A 5 kg sealed battery stands in a tray in a mobile robot, and a steel strap crosses over its top. This part fills the space between strap and battery.

Requirements:
- The strap is 25 mm wide. Its flat underside is 181 mm long and lies 7 mm above a battery of nominal height.
- Battery heights vary by up to 2 mm either way. The battery must never rattle, and its case must not be crushed.
- The battery's top is 181 mm long. The nearest terminals begin 1.5 mm beyond one long edge of the strap, so nothing conductive may be used and nothing may stick out there.
- The part stays with the strap when the strap comes off for a battery change.
- Jolts from door sills, indoors.
- Needed: 60 a year.

The gap can be anything from 5 to 9 mm, so the part has to be soft and thicker than the largest gap. Foam 10 mm thick is squeezed by 3 mm at the nominal height and still by 1 mm under the lowest battery. Foam also insulates, which matters this close to the terminals.

The width is the strap's own 25 mm: that spreads the pressure as far as possible without reaching toward the terminals. At 160 mm the pad is shorter than both the strap's flat and the battery, so it stays clear of the strap's bends. Its corners have a 2 mm radius.

It is a plain rectangle cut from sheet by laser, because 60 a year don't pay for a cutting die. Glue holds it to the strap, so both lift off together.

The part in build123d (millimetres):

```python
"""Strap pad."""

from build123d import *

PAD_T = 10
STRAP_W = 25
STRAP_PAD_L = 160


def rounded(size, radius):
    with BuildSketch() as outline:
        RectangleRounded(*size, radius)
    return outline.sketch


outline = rounded((STRAP_PAD_L, STRAP_W), 2)
thickness = PAD_T
holes = ()
window = None

with BuildPart() as piece:
    with BuildSketch():
        add(outline)
        if window:
            add(window, mode=Mode.SUBTRACT)
        for places, d in holes:
            with Locations(*places):
                Circle(d / 2, mode=Mode.SUBTRACT)
    extrude(amount=thickness)

result = piece.part
```
